A steel beam lies across the lid of a steam steriliser, and a screw through its middle presses the lid down. This part is the thread in the beam. Heights are from the beam's underside.

- Screw: steel C45, Tr28 x 5, turned by hand about four turns each way in each cycle.
- Beam: a ground bore of 36.00 mm, open below and 37 mm deep. The flat round its mouth is 63 mm across.
- Steam at 2.3 bar pushes the lid, and with it the screw, upward: 0.23 x π x 196² = 28 kN. The screw turns only without pressure, against at most 5 kN from the lid's seal.
- With the lid down, a plate on it lies at -26 mm. This part must stop that plate after a lift of 20 mm.
- It must not turn or drop out of the beam, though the raised lid hangs on it by the screw.
- Warm, damp air.
- Quantity: 2,000 a year.

The steam pushes upward, so I put a flange under the beam and let it carry the 28 kN. The press fit, 36.05 mm in a 36.00 mm bore, only has to keep the nut from turning and to hold it against the weight of the raised lid.

The nut is turned from phosphor bronze, which runs on a steel screw without seizing. It is 42 mm long, or 8.4 threads. Their flanks offer π x 25.5 x 2.5 x 8.4 = 1,680 mm², so they carry 17 MPa at full pressure and only 3 MPa while the screw turns against the seal.

The flange is 48 mm across and bears on the beam with 28,000 / 792 = 35 MPa. Its 6 mm thickness takes 41 MPa in shear. The same 6 mm put its lower face where the lid's plate must stop: 26 - 6 = 20 mm of lift.

The body reaches 36 mm into the beam and ends 1 mm short of the bore's end, so the flange always seats first. A slim chamfer at the top leads it in.

The model, in OpenSCAD:

```openscad
// Screw nut, the way up that it sits in the beam.
// z = 0 is the flange's lower face; the beam's underside is at z = 6.

$fn = 96;

screw_d = 28;
nut_d = 36;
nut_l = 42;
nut_flange_d = 48;
nut_flange_t = 6;
nut_press = 0.05;

r = (nut_d + nut_press) / 2;

rotate_extrude()
    polygon([
        [screw_d / 2, 0],
        [nut_flange_d / 2, 0],
        [nut_flange_d / 2, nut_flange_t],
        [r, nut_flange_t],
        [r, nut_l - 1.5],
        [r - 0.5, nut_l],
        [screw_d / 2, nut_l]
    ]);
```
